In a pipetting nose, a thin sleeve slides 1 mm down to lock the tip. The rod that drives it runs parallel to it, to one side. This piece joins the two.

Requirements, from the sleeve's axis and the head's underside (z = 0), in the open position:

- Sleeve: 6 mm outside, 5.6 mm inside, top end at z -5. It slides on a 5.4 mm cylinder that passes on upward.
- Rod: 3 mm across, at y -9.2, lower end at z -3.5, with an M1.6 thread in that end.
- Below, another moving part can rise to z -8, and the joint moves down 1 mm towards it.
- A 3 mm plunger passes at y 11.5.
- Push: 28 N from rod to sleeve.
- Needed: 300 a year.

The push arrives 9.2 mm off the sleeve's axis, so the piece is a short, stiff arm: a ring round the sleeve and a tapering finger under the rod. It is milled from 6061 and anodised.

Height is scarce. From the rod's end at z -3.5 to the part below there are 4.5 mm, and 1 mm of that is travel. The arm is 3 mm thick, which leaves 0.5 mm, and its M1.6 screw is countersunk so that nothing hangs below.

The sleeve enters a 6.05 mm counterbore 1.5 mm deep and is bonded there. It bears on a shoulder, so the push doesn't rest on the bond alone. The 5.6 mm hole above clears the cylinder.

The ring is 8.4 mm across. Even if the whole moment, 28 x 9.2 = 258 Nmm, reached its thinnest section, 2.35 mm of metal by 3 mm, the stress would be 73 MPa, far below yield. The finger runs on past the screw to y -14.5.

The part in CadQuery (millimetres):

```python
"""Lock arm. Origin: on the sleeve's axis, at the arm's underside, which in the open position is 6.5 below the head's underside."""

import math
import cadquery as cq

SUNK_HEAD = {1.6: 3, 2: 3.8, 3: 6.72}  # ISO 14581 up to M2, ISO 10642
CLEARANCE = {1.6: 1.8, 2: 2.2, 2.5: 2.7, 3: 3.4, 4: 4.5, 5: 5.5, 6: 6.6}
BOND = 0.05  # play of a bonded seat


def polar(radius, angle):
    return radius * math.cos(math.radians(angle)), radius * math.sin(math.radians(angle))


LEVER_Y = -5.2
ROD_ARM = 4
ROD_Y = LEVER_Y - ROD_ARM
SLEEVE_D, SLEEVE_BORE, SLEEVE_Z, ROD_Z, ARM_T, ARM_R = 6, 5.6, (-72, -5), -3.5, 3, 4.2  # the sleeve is honed, and runs on the cylinder with 0.2 of play


def arm_outline(reach, end_r):
    """Corners of the taper along y whose sides are tangents to the ring and to the finger's round end."""
    lean = math.degrees(math.asin((ARM_R - end_r) / abs(reach))) * math.copysign(1, reach)
    (x0, y0), (x1, y1) = polar(ARM_R, lean), polar(end_r, lean)
    return [(x0, y0), (x1, reach + y1), (-x1, reach + y1), (-x0, y0)]


reach = -12.5
end_r = 2
corners = arm_outline(reach, end_r)

result = (
    cq.Workplane("XY")
    .moveTo(*corners[0])
    .lineTo(*corners[1])
    .threePointArc((0, reach - end_r), corners[2])
    .lineTo(*corners[3])
    .threePointArc((0, ARM_R), corners[0])
    .close()
    .extrude(ARM_T)
    .faces("<Z")
    .workplane(origin=(0, 0, 0))
    .cboreHole(SLEEVE_BORE, SLEEVE_D + BOND, SLEEVE_Z[1] - ROD_Z + ARM_T)
    .faces("<Z")
    .workplane(origin=(0, ROD_Y, 0))
    .cskHole(CLEARANCE[1.6], SUNK_HEAD[1.6], 90)
)
```
